We need the fixed pipe that takes a 44 mm cable trunk up through the turning joint at a robot's foot. Heights are from the seat on the iron base. The base has a 90 mm bore, about 30 mm deep, with an O-ring groove at its mouth and four M6 threads on a 110 mm circle. Up to 35 mm there is a free room 140 mm across. From 35 to 213 mm a geared sleeve with a 94 mm bore spins round the pipe. A lip seal for 90 mm, in the part that turns, runs on it between 214 and 226 mm, and that part's hub ends at 231 mm. Grease stands outside the pipe and must not get in. The turret swings ±180° and the cables twist and rub in the bore. 1,500 a year.

The seal fixes the outside at 90 mm, and that also leaves 2 mm to the spinning sleeve. I bore it to 76 mm, so the 44 mm trunk has room to twist and the wall is still 7 mm. A flange 126 mm across and 8 mm thick fits the free room and takes four screws. Under it a spigot 15 mm long, 89.96 mm in diameter, centres the pipe in the base, so the seal's track runs true; the flange closes the O-ring's groove.

The pipe ends at 236 mm, 5 mm above the hub, so grease or dirt lying there does not run in. The top edge tapers outside, which lets the seal's lip slide on when the turret is lowered, and both bore edges are chamfered for the cables. Every surface is round, so I turn it in C45 from thick tube and drill the flange. The seal's track, from 210 to 230 mm, is then induction-hardened to at least 45 HRC and plunge-ground to Ra 0.2 to 0.8 µm: soft steel would wear under the lip, and a turned spiral would carry grease past it. Last, I blacken the pipe.

CAD program (FreeCAD, mm):

```python
"""Cable pipe."""

import math
import FreeCAD as App
import Part
from FreeCAD import Vector

Z = Vector(0, 0, 1)


def spokes(radius, angles):
    return [(radius * math.cos(math.radians(a)), radius * math.sin(math.radians(a))) for a in angles]


def circle(d, count, start=0):
    return spokes(d / 2, [start + 360 * k / count for k in range(count)])


PIPE_HOLES = circle(110, 4, 45)
PIPE_FLANGE = 8
PIPE = [(38, -13), (40, -15), (44, -15), (44.98, -14), (44.98, 0), (63, 0), (63, PIPE_FLANGE), (45, PIPE_FLANGE), (45, 232), (43.5, 236), (40, 236), (38, 234)]
PIPE_BOLTS = [Part.makeCylinder(6.6 / 2, 9, Vector(x, y, PIPE_FLANGE), -Z) for x, y in PIPE_HOLES]

profile = Part.makePolygon([Vector(r, 0, z) for r, z in PIPE + PIPE[:1]])
pipe = Part.Face(profile).revolve(Vector(0, 0, 0), Z, 360)

result = pipe.cut(PIPE_BOLTS)
Part.show(result)
```
